Insulating body for a four-wire rail terminal: 24 A, 800 V, 105 °C, 5,000,000 a year. Bodies stack flush every 5 mm, and an end plate on four pegs closes the last one. Datum: middle of the rail's face, x across the rail, y outward.

The rail is 35 mm wide with 1 mm lips. The body snaps on by hand and comes off with a 3.5 x 0.5 mm blade. Creepage to the rail: 10 mm.

A copper bar, 56.8 x 4.3 x 1 mm, slides in from one flat side, underside at y = 10.2. Its four 1 mm tongues have inner faces at x = ±11.7 and ±23.2 and reach y = 21.2. Inside each lies a 4 mm wide spring loop, 5.5 mm long, y = 11.3 to 19.2. Its tail, with a window for the wire, reaches 2.7 mm outside that face, and the blade pushes it 2.5 mm further. A 1 mm side plate, on the side from which the bar slides in, joins each tongue to the bar, reaches y = 18 and carries the front edge of the tail. Wires, 2.4 mm bare and 4.1 mm insulated, enter outside the tongues. A jumper drops to the bar's middle.

Stacking flush lets one side stay open, since the next body covers it. The last body's open side is live, and must have the end plate. That gives a single moulding in flame-retardant PA6, with 0.5 degree of draft and every pocket open to a flat side. One slide cores the openings in the top.

The 5 mm divides as a 0.6 mm back wall, the 4.3 mm bar and 0.1 mm of clearance. At the entries it is a 4.2 mm bore between 0.4 mm walls. Below the bore a funnel narrows to 2.5 mm and leads the conductor past the tongue.

The floor lies at y = 10.1, and crush ribs grip the bar by 0.1 mm above and below. A post inside each spring loop stops its stroke. Grooves 2 mm deep in both flat sides lengthen the creepage path.

On the rail, a rigid hook reaches 1.4 mm behind one lip. A sprung frame reaches 1.1 mm behind the other as moulded, but 0.8 mm once the lip holds it 0.3 mm outward, and has a pocket for the blade.

The model, in CadQuery:

```python
"""Housing."""

import math

import cadquery as cq

RAIL_W = 35
RAIL_T = 1
PITCH, TOP, SIDE, BELLY, SOLE = 5, 28, 32, 6.6, -4.5
FLOOR, PIER_Y, BRIDGE_LOW, BRIDGE_TOP, SCREEN_TOP = 10.1, 11.3, 16.2, 18.1, 24.2
BACK, DRAFT = 0.6, 0.5  # back wall and mould draft
RECESS, NOSE = RAIL_W / 2 + 0.1, RAIL_W / 2 - 1.1
HOOK_SLOT, HOOK_MOUTH = RAIL_T, RAIL_T + 0.6
CATCH_SLOT, CATCH_MOUTH = RAIL_T - 0.15, RAIL_T + 0.35  # the lip holds the catch 0.3 outward, so that the foot grips
TONGUES = (11.7, 23.2)  # the back of each tongue, from the middle
CLAMP_Z = 2.65  # the plane of wires and springs
ENTRY_OUT, MOUTH_D, MOUTH_DEEP = 1.8, 4.4, 0.4
ENTRY_D, FUNNEL_Y, FUNNEL_D = 4.2, 22.4, 4.1  # takes the insulation of 2.5 mm2 wire, 4.1 at most
THROAT_OUT, THROAT_Y, THROAT_D, THROAT_L = 2.25, 19.6, 2.5, 1.1  # passes gauge B2 of IEC 60947-1 beside the tongue
SLOT_NEAR, SLOT_FAR, SLOT_W, SLOT_END = 2.3, 5.9, 3.8, 20.2  # tool slot for a 3.5 x 0.5 blade on a 3.5 shaft
JUMPER_WAY, LEG_WAY = (3.6, 2.5, 2.8), (6.6, 2.5, 1)  # long, deep, wide: an H through the bridge, its widths
GROOVE_DEEP, GROOVE_STEP_DEEP, SHAFT_STEP_DEEP, NOTCH_DEEP, DIMPLE = 2, 2.4, 3.4, 0.5, 0.2
STRUT_T, JAW_T, JAW_SET, PAD_H = 2, 1.2, 0.5, 0.5
PEG_DEEP, PIER_PEG_X, PIER_PEG_Y, PIER_PEG_D, PIER_PEG_DEEP = 1.6, 5.9, 12.9, 1.4, 3
RIB_X, RIB_W, RIB_H, RIB_GRIP, RIB_LEAD = (5.8, 17.9), 0.8, 2.6, 0.1, 0.25  # crush ribs that grip the bar
POST_LEAD, TRACK_H = 0.2, 0.7  # a lead-in for each spring, and a track for the back edge of its tail
MARKER_CLIPS = [(29, TOP, 0.2), (29, 27.4, 0.3), (27.9, 26.9, 0.3), (29.9, 25.7, 0.4), (28.3, 24.4), (30.1, 22.6),
                (31.3, 24.3, 0.5), (32.5, 23.1, 0.5), (30.9, 21.9), (32.6, 20.1), (33.7, 21.7, 0.3), (34.3, 19.6, 0.5),
                (35.3, 19.6, 0.5), (35.9, 20.9, 0.3), (36.6, 20.1, 0.2), (SIDE, 15.7, 0.5)]
HOOK = [(SIDE, BELLY, 1), (19.9, BELLY, 0.2), (19.9, 5.4), (20.2, 5.3), (20.2, 3.3), (19.9, 3.1), (19.9, SOLE, 0.7),
        (16.8, SOLE, 0.5), (16.1, -3.1, 1), (16.1, -HOOK_MOUTH, 0.4), (RECESS, -HOOK_SLOT, 0.1), (RECESS, 0.4, 0.3), (NOSE, 0.3), (16, 0)]
UNDERSIDE = [(13.5, 0), (13.5, 0.7), (9.2, 0.7), (9.2, 0), (-9.3, 0), (-15.6, 6.3, 0.6)]
LATCH = [(-RECESS, 0.1, 1), (-RECESS, -CATCH_SLOT, 0.1), (-NOSE, -CATCH_MOUTH, 0.1), (-17.1, -3.1, 2), (-18.3, SOLE, 1),
         (-34.4, SOLE, 1), (-34.9, -2, 3), (-34.9, -0.3, 0.3), (-34.1, -0.3, 0.3), (-33.1, -2.4), (-33.6, -3.4, 0.4),
         (-32.4, -3.5, 0.4), (-31.9, BELLY, 0.5), (-34.7, BELLY, 0.4), (-34.7, 7.6, 0.3), (-SIDE, 8.8, 0.8)]
LATCH_WINDOW = [(-31, BELLY, 0.8), (-31.55, -3.75, 0.5), (-18.3, -3.7, 0.9), (-19.3, -0.7, 2), (-19.3, 0.7, 2), (-17.7, 2.7, 3),
                (-16.6, BELLY, 0.8), (-20.6, BELLY, 0.4), (-20.8, -0.7, 0.8), (-22.5, -0.7, 0.8), (-24.3, BELLY, 0.4)]
FINGER_POCKET = [(-23.5, BELLY), (-22.2, 1.1, 0.2), (-21.6, 1.1, 0.2), (-21.6, BELLY)]
STRUT = [(-16.3, 0, 0.25), (-8.5, 0), (-12.7, 4.4)]
STRUT_WINDOW = [(-13.6, 1.1, 0.25), (-10.9, 1.1, 0.25), (-12.4, 2.9, 0.25)]
JAWS = [[(4.6, 0.3), (9.3, -2.1, 0.4), (10, -0.9), (9.1, 0.3)],
        [(10.1, -1), (10.7, -2.1, 0.4), (11.8, -1.9, 0.3), (12.1, -0.6, 1), (13.3, 0.9), (12.4, 0.9)]]
GROOVE_INNER = [(31.1, 20.7, 0.55), (29.9, 20.7, 0.55), (29.9, 9.2, 0.6), (14.7, 9.2, 0.8), (8.3, 2.8, 0.5)]
GROOVE_OUTER = [(-31.1, 7.6, 0.7), (-15.8, 7.6, 1), (-9.1, 0.9, 0.6), (8.7, 0.9), (9.2, 1.4), (17.4, 1.4, 0.6),
                (17.4, 3.9, 0.6), (15.6, 7.6, 0.1), (31.1, 7.6, 0.9)]
GROOVE_STEP = [(-20.7, 9.2), (-20.7, 7.6), (-15.8, 7.6, 1), (-13.1, 4.9), (-12, 6.5), (-14.7, 9.2, 0.8)]
HOOK_NOTCH = [(15.6, 6.4), (16.2, 5.6), (20.4, 5.6), (20.4, 6.4)]
HOOK_BAND = [(16.2, 5.6), (16.2, 3.2), (20.4, 3.2), (20.4, 5.6)]
PEG = [(27.7, 20.9, 0.4), (29.5, 20.9, 0.4), (29.5, 22.5, 0.8), (27.7, 22.5, 0.8)]
SHAFT_MOUTH = 4.8
SHAFT = [(4.2, BRIDGE_TOP), (4.3, 26.2), (SHAFT_MOUTH, TOP)]
SHAFT_STEP = [(SHAFT_MOUTH, 26.6, 0.3), (SHAFT_MOUTH, TOP)]
FLUTE = [(4.8, BRIDGE_TOP), (5.5, BRIDGE_TOP), (5.5, 23.6, 0.2), (4.8, 23.6, 0.2)]
TROUGH = [(7.7, 3.6, 0.3), (13.3, 9.4, 0.3), (13.3, FLOOR, 0.2)]
END_WALL = [(28.7, FLOOR), (28.7, PIER_Y), (28.4, PIER_Y), (27.3, 17.1, 0.4), (29.2, 16.8), (29.2, 18.6)]
PIER = [(5.8, 16.3, 2), (6.9, 14.5, 2), (7.5, PIER_Y, 0.2), (4, PIER_Y, 0.4), (4, BRIDGE_LOW, 0.2)]
PARTITION = [(17, PIER_Y, 0.2), (18.8, PIER_Y, 0.2), (18.3, 14.5, 2), (17, 16.9, 0.5), (15.8, 17.2, 0.4)]
LEDGE = [(4.1, FLOOR), (4.1, 8.2, 0.2), (5.1, 8.2, 0.2), (5.1, 9.2), (7.5, 9.2, 0.2), (7.5, FLOOR)]
PAD = [(2.4, 11.6), (2.4, 13.3, 0.2)]
ROOF = [(TONGUES[1] - TONGUES[0] - SLOT_FAR, 18.6), (4.2, 18.7), (1.2, 19.2), (1.2, 20.25, 1.8), (-1.15, 21.6), (-1.7, 19.5, 0.2),
        (-SLOT_NEAR, 19.5, 0.2), (-SLOT_NEAR, 23.4, 0.1), (-5.2, 20.6), (-SLOT_FAR, 20.5)]
POST = [(-0.7, 18.1, 0.3), (-3.1, 18.1, 1.2), (-3.1, 16.2, 1), (-2, 15.3, 0.3), (-2.7, 14.4, 1), (-2.7, 12.6, 1),
        (-0.6, 12.6, 1), (-0.7, 15)]
EJECTORS = [(-32.5, 7.7, 1.4), (-15.8, 6.6, 0.8), (-21.7, 0.2, 1.2), (-18.4, -0.1, 1.1), (-14.3, 0.9, 1.1), (-18.5, -3.8, 0.8),
            (-32, -3.9, 0.7), (18.1, -3.1, 1), (31.2, 7.3, 0.6)]  # x, y, diameter
EJECTOR_PAIRS = [(32.6, 18.5, 1.8), (17.4, 14, 0.8), *((x - 1.6, 13.6, 1.2) for x in TONGUES)]
BAR_Y = 10.2
BAR_T = 1
BAR_W = 4.3
BAR_R = 0.8  # the least bend of this strip, which narrows the root of each side plate
BAR_BEND = BAR_T + BAR_R
PLATE_HEAD = 3.8
PLATE_LOW = 7.4
PLATE_TOP = 7.8
JUMPER_PITCH = 1.8
TRACK = [(1.3, 16.8), (4.5, 16.4), (4.5, 16.9), (PLATE_HEAD, BAR_Y + PLATE_LOW, 0.3), (BAR_BEND, BAR_Y + PLATE_TOP), (1.3, BAR_Y + PLATE_TOP)]


def mirrored(corners):
    return [(-x, *rest) for x, *rest in reversed(corners)]


def both_sides(corners):
    return corners + mirrored(corners)


def shifted(corners, by):
    return [(x + by, *rest) for x, *rest in corners]


def profile(corners, z=0, inset=0):
    """A closed wire with rounded corners at height z, moved inward by the inset."""
    points = [cq.Vector(c[0], c[1], 0) for c in corners]
    following = points[1:] + points[:1]
    area = sum(a.x * b.y - a.y * b.x for a, b in zip(points, following))
    axis = cq.Vector(0, 0, math.copysign(1, area))
    path = []
    for before, point, after, corner in zip(points[-1:] + points[:-1], points, following, corners):
        u, v = (point - before).normalized(), (after - point).normalized()
        tip = point + axis.cross(u + v) * (inset / (1 + u.dot(v)))
        radius = (*corner, 0)[2]
        if radius:
            # Convex corners get tighter and concave ones wider
            radius -= math.copysign(inset, u.cross(v).dot(axis))
            half = u.getAngle(v) / 2
            reach = radius * math.tan(half)
            middle = tip + (v - u).normalized() * (radius * (1 / math.cos(half) - 1))
            path.append([tip - u * reach, middle, tip + v * reach])
        else:
            path.append([tip])
    last = path[-1][-1]
    outline = cq.Workplane("XY", origin=(0, 0, z)).moveTo(last.x, last.y)
    for start, *arc in path:
        outline = outline.lineTo(start.x, start.y)
        if arc:
            middle, end = arc
            outline = outline.threePointArc((middle.x, middle.y), (end.x, end.y))
    return outline.wire()


def prism(corners, z, height):
    """A moulded form that starts at z and narrows by the draft."""
    inset = abs(height) * math.tan(math.radians(DRAFT))
    ends = [profile(corners, z).val(), profile(corners, z + height, inset).val()]
    return cq.Workplane(obj=cq.Solid.makeLoft(ends, True))


GROOVE = both_sides(GROOVE_INNER) + GROOVE_OUTER  # lengthens the creepage path from the bar to the rail


def housing_body():
    """Outline, hook and latch frame, with what is cored from the back."""
    body = (
        prism(MARKER_CLIPS + HOOK + UNDERSIDE + LATCH + mirrored(MARKER_CLIPS), PITCH, -PITCH)
        .union(prism(STRUT, PITCH, -STRUT_T))
        .cut(prism(LATCH_WINDOW, 0, PITCH))
        .cut(prism(STRUT_WINDOW, PITCH - STRUT_T, STRUT_T))
    )
    for pocket in (GROOVE, FINGER_POCKET, PEG, mirrored(PEG)):
        body = body.cut(prism(pocket, 0, GROOVE_DEEP))
    return body


def live_room():
    """The four chambers, the bar's slot, the trough and the jumper's room."""
    inner, outer = (shifted(ROOF, x) for x in TONGUES)
    return prism(both_sides(TROUGH + END_WALL + outer[1:] + inner + PIER), PITCH, BACK - PITCH)


def wire_entry():
    """A bore for the insulation, and a funnel that leads the conductor past the tongue into the window."""
    bore, throat = (ENTRY_OUT, PITCH / 2), (THROAT_OUT, CLAMP_Z)
    rings = [(TOP, bore, MOUTH_D), (TOP - MOUTH_DEEP, bore, ENTRY_D), (FUNNEL_Y, bore, FUNNEL_D),
             (THROAT_Y, throat, THROAT_D + 0.02), (THROAT_Y - THROAT_L, throat, THROAT_D)]
    wires = [cq.Workplane("XZ", origin=(x, y, z)).circle(d / 2).val() for y, (x, z), d in rings]
    return cq.Workplane(obj=cq.Solid.makeLoft(wires, True))


def top_openings():
    """Wire entries, tool slots and the jumper shaft."""
    slot = [(-SLOT_FAR, -SLOT_W / 2), (-SLOT_NEAR, -SLOT_W / 2), (-SLOT_NEAR, SLOT_W / 2), (-SLOT_FAR, SLOT_W / 2)]
    tool_slot = prism(slot, 0, TOP - SLOT_END).rotate((0, 0, 0), (1, 0, 0), 90)
    openings = cq.Workplane("XY")
    for x in TONGUES:
        openings = openings.union(wire_entry().translate((x, 0, 0)))
        openings = openings.union(tool_slot.translate((x, TOP, PITCH / 2)))
    openings = openings.mirror("YZ", union=True)
    openings = openings.union(profile(both_sides(SHAFT)).extrude(PITCH))
    # the back wall screens the jumper from the next block
    screen = (
        cq.Workplane("YZ")
        .polyline([(BRIDGE_TOP, 0), (SCREEN_TOP, 0), (SCREEN_TOP, BACK), (BRIDGE_TOP, BACK + 0.1)])
        .close()
        .extrude(SHAFT_MOUTH, both=True)
    )
    openings = openings.cut(screen)
    openings = openings.union(profile(both_sides(SHAFT_STEP), PITCH).extrude(-SHAFT_STEP_DEEP))
    middle = BACK + BAR_W / 2
    for way, z in ((JUMPER_WAY, middle), (LEG_WAY, middle + JUMPER_PITCH / 2), (LEG_WAY, middle - JUMPER_PITCH / 2)):
        openings = openings.union(cq.Workplane("XY").box(*way).translate((0, BRIDGE_TOP - way[1] / 2, z)))
    return openings


def crush_rib():
    """Its chamfer leads the bar in."""
    return (
        cq.Workplane("XY")
        .box(RIB_W, RIB_W, RIB_H, centered=(True, True, False))
        .faces(">Z")
        .edges("|X")
        .chamfer(RIB_LEAD)
    )


def clamp_fittings():
    """The stop post and the tail's track of each clamp."""
    fittings = cq.Workplane("XY")
    for x in TONGUES:
        post = prism(shifted(POST, x), BACK, PITCH - BACK).faces(">Z").edges().chamfer(POST_LEAD)
        fittings = fittings.union(post).union(prism(shifted(TRACK, x), BACK, TRACK_H))
    return fittings.mirror("YZ", union=True)


pockets = [(GROOVE, GROOVE_DEEP), (GROOVE_STEP, GROOVE_STEP_DEEP), (FINGER_POCKET, GROOVE_DEEP),
           (HOOK_NOTCH, NOTCH_DEEP), (HOOK_BAND, DIMPLE), (FLUTE, DIMPLE), (mirrored(FLUTE), DIMPLE)]
rib_y = (BAR_Y + RIB_GRIP - RIB_W / 2, BAR_Y + BAR_T - RIB_GRIP + RIB_W / 2)

housing = housing_body().cut(live_room()).cut(top_openings())
for wall in (PARTITION, LEDGE):
    for side in (wall, mirrored(wall)):
        housing = housing.union(prism(side, BACK, PITCH - BACK))
housing = housing.union(clamp_fittings())
housing = housing.union(prism(both_sides(PAD), BACK, PAD_H))
for jaw in JAWS:
    housing = housing.union(prism(jaw, PITCH - JAW_SET, -JAW_T))
for x, y in [(side * x, y) for side in (1, -1) for x in RIB_X for y in rib_y]:
    housing = housing.union(crush_rib().translate((x, y, BACK)))
for pocket, depth in pockets:
    housing = housing.cut(prism(pocket, PITCH, -depth))

# Holes for the pegs of an end plate
for peg in (PEG, mirrored(PEG)):
    housing = housing.cut(prism(peg, PITCH, -PEG_DEEP))
housing = housing.cut(
    cq.Workplane("XY", origin=(0, 0, PITCH))
    .pushPoints([(PIER_PEG_X, PIER_PEG_Y), (-PIER_PEG_X, PIER_PEG_Y)])
    .circle(PIER_PEG_D / 2)
    .extrude(-PIER_PEG_DEEP)
)

# Marks of the ejector pins
marks = cq.Workplane("XY", origin=(0, 0, PITCH))
for x, y, d in EJECTORS + both_sides(EJECTOR_PAIRS):
    marks = marks.moveTo(x, y).circle(d / 2)
housing = housing.cut(marks.extrude(-DIMPLE))

result = housing
```
